Bottom skin panel at either end of a sandwich vehicle, 2,400 mm wide with 70 mm corners cut off. Datum: centre line at the end face, y inward.

- End panel: covers y 0 to 3; five M4 screws at x -685 to -205, 120 apart, at mid-thickness.
- Next floor panel: 25 mm thick, keeps its upper half over a 50 mm lap at y 1,250; 8 mm dowels at x ±1,050.
- Castor units at (±850, 1,000): 340 mm square inside, M12 at ±195.
- Feet at (±530, 650): M30 x 1.5.
- Tray from below: M12 at x ±310, y 360, 760, 1,160; its load is 525 x 675.
- Tow lugs: M12 at x ±345 and ±395, y 55 and 165, in line with girders that begin at y 220.
- Control trays: M8 at x ±183 and ±707, y 29.
- Antenna: M8 at x ±150, y 30 and 120; 16 mm plug at y 75.
- Air coupling: M16 x 1.5 at (856, 30).
- Loads: 9 kN per castor or foot, 5 kN towing.
- 20 a year, indoors.

Most of this panel is threads for things that hang under it or stand on it, so it is routed from 25 mm 6061 plate and tapped in a jig, with no inserts.

Both ends use the same panel. Each has every thread, so tow lugs and trays can go to whichever end is free, and the shop keeps one program. The price is a few unused holes.

The tray opening is 580 x 820 mm, which passes the 525 x 675 load with at least 27 mm to spare all round. Where it lies beside the two 350 mm castor openings, 1,120 mm of the 2,400 mm width is left. That is the panel's weakest section, and the girders above run past it.

The outer edge stops 3 mm short of the end face, so the end panel lies flush over it. The inner end keeps its lower half over 50 mm, under the neighbour's upper half. A 30 mm hole lets the antenna's plug through.

The part in FreeCAD (millimetres):

```python
"""End floor. Both ends have the threads for tow lugs and trays, so the lugs can go to whichever end is free.
The origin lies on the centre line at the underside, 700 inward of the end face; y points inward."""

import FreeCAD as App
import Part
from FreeCAD import Vector

LENGTH = 8000
WIDTH = 2400
SKIN = 25
CORNER = 70
PANEL_T = 3
SEGMENT = 1100  # skins are split over the ribs to fit the router
LAP, LAP_DOWEL_X = 50, 1050  # neighbours overlap by half their thickness, and are bonded and dowelled there
BAYS = [k * SEGMENT for k in range(-3, 4)]
END_REACH = LENGTH / 2 - BAYS[-1]
GIRDER_X = 370
WINDOW_R = 30
MOUNT_THREAD = 12
TOW_SCREW = (25, 55)
TOW_SCREWS_IN = 110
FOOT_THREAD = 30
FOOT_X, END_FOOT_Y = 530, 3350
CASTOR_X, CASTORS_Y = 850, (-3000, -1000, 1000, 3000)
CASTOR_OPENING = 350
CASTOR_MOUNT = 195
DOWEL_D = 8
TRAY_OPENING = (580, 820)
TRAY_SCREW = (310, 400)
TRAY_SHIFT = 60  # the two floor trays lie so far toward the middle of the plate
DRAWER = (550, 700)
DRAWER_SCREW_X = 262
DRAWER_SCREW_IN = 20
END_TRAY, END_TRAY_X, END_TRAY_IN = (206, DRAWER[0]), 445, 112  # two trays of controls lie behind the far end panel; their x points to it
COLLECTOR_HOLE = 30
TERMINAL_X = -445
TERMINAL_PITCH = 120
ANTENNA, ANTENNA_SCREW = (360, 150, 42), (150, 45)
COUPLING_X = 856
COUPLING_BACK = 30
COUPLING_THREAD = 16
PITCH = {3: 0.5, 4: 0.7, 5: 0.8, 6: 1, 8: 1.25, 10: 1.5, 12: 1.75, 16: 2, 20: 2.5}


def four(x, y=None):
    """The corners of a rectangle about the origin."""
    y = x if y is None else y
    return [(-x, -y), (-x, y), (x, -y), (x, y)]


def moved(points, x=0, y=0):
    return [(p[0] + x, p[1] + y) for p in points]


def drill(points, d, depth):
    return [Part.makeCylinder(d / 2, depth, Vector(x, y, 0)) for x, y in points]


def tap(places, d, depth, pitch=None):
    """A blind thread; its drill goes three pitches further."""
    pitch = pitch or PITCH[d]
    core, end = d - pitch, depth + 3 * pitch
    inward = Vector(0, 1, 0)
    threads = []
    for place in places:
        thread = Part.makeCylinder(d / 2, depth, place, inward)
        bore = Part.makeCylinder(core / 2, end, place, inward)
        tip = Part.makeCone(core / 2, 0, 0.3 * core, place + inward * end, inward)
        threads.append(thread.multiFuse([bore, tip]).removeSplitter())
    return threads


def slab(length, width, height, radius, at=(0, 0, 0)):
    """A plate or pocket with round corners, standing on at."""
    x, y, z = at
    box = Part.makeBox(length, width, height, Vector(x - length / 2, y - width / 2, z))
    return box.makeFillet(radius, [e for e in box.Edges if e.BoundBox.ZLength > height / 2])


def skin_outline(reach):
    """One segment about the middle of its bay, with its laps; an end segment reaches further toward -y and has its corners cut."""
    x, y = WIDTH / 2, (SEGMENT + LAP) / 2
    corner = CORNER - (END_REACH - reach)
    return [(corner - x, -reach), (x - corner, -reach), (x, corner - reach), (x, y), (-x, y), (-x, corner - reach)]


def lap_dowels(end):
    return [(s * LAP_DOWEL_X, end * SEGMENT / 2) for s in (-1, 1)]


def skin(reach):
    """At each seam the segment nearer the plate's middle, which lies toward +y, keeps the upper half."""
    points = [Vector(x, y, 0) for x, y in skin_outline(reach)]
    plate = Part.Face(Part.makePolygon(points + points[:1])).extrude(Vector(0, 0, SKIN))
    relief = Part.makeBox(2 * WIDTH, SEGMENT, SKIN, Vector(-WIDTH, (SEGMENT - LAP) / 2, SKIN / 2))
    return plate.cut(relief).cut(drill(lap_dowels(1), DOWEL_D, SKIN))


END_FEET = [(s * FOOT_X, BAYS[-1] - END_FOOT_Y) for s in (-1, 1)]
TERMINAL_SCREWS_X = [TERMINAL_X + k * TERMINAL_PITCH for k in range(-2, 3)]


def terminal_threads(reach):
    """In the edges of deck and floor; unused at the far end."""
    return tap([Vector(x, -reach, SKIN / 2) for x in TERMINAL_SCREWS_X], 4, 15)


TRAY_SCREWS = [(x, y) for x in (-TRAY_SCREW[0], TRAY_SCREW[0]) for y in (-TRAY_SCREW[1], 0, TRAY_SCREW[1])]


def castor_bays(y, feet):
    cuts = drill(feet, FOOT_THREAD, SKIN)
    for s in (-1, 1):
        cuts.append(slab(CASTOR_OPENING, CASTOR_OPENING, SKIN, WINDOW_R, (s * CASTOR_X, y, 0)))
        cuts += drill(moved(four(CASTOR_MOUNT), s * CASTOR_X, y), MOUNT_THREAD, SKIN)
    return cuts


TOW_SCREWS = moved(four(*TOW_SCREW), 0, TOW_SCREWS_IN)
END_TRAY_SCREWS = [(END_TRAY[0] / 2 - DRAWER_SCREW_IN, s * DRAWER_SCREW_X) for s in (-1, 1)]

floor = skin(END_REACH - PANEL_T)
cuts = [slab(*TRAY_OPENING, SKIN, WINDOW_R, (0, TRAY_SHIFT, 0))]
cuts += drill(moved(TRAY_SCREWS, 0, TRAY_SHIFT), MOUNT_THREAD, SKIN)
cuts += castor_bays(CASTORS_Y[0] - BAYS[0], END_FEET)
for s in (-1, 1):
    cuts += drill(moved(TOW_SCREWS, s * GIRDER_X, -END_REACH), MOUNT_THREAD, SKIN)
    cuts += drill([(s * END_TRAY_X + across, END_TRAY_IN - END_REACH - out) for out, across in END_TRAY_SCREWS], 8, SKIN)
antenna_y = ANTENNA[1] / 2 - END_REACH
cuts += drill(moved(four(*ANTENNA_SCREW), 0, antenna_y), 8, SKIN)
cuts += drill([(0, antenna_y)], COLLECTOR_HOLE, SKIN)
cuts += terminal_threads(END_REACH - PANEL_T)
cuts += drill([(COUPLING_X, COUPLING_BACK - END_REACH)], COUPLING_THREAD, SKIN)

result = floor.cut(cuts)
Part.show(result)
```
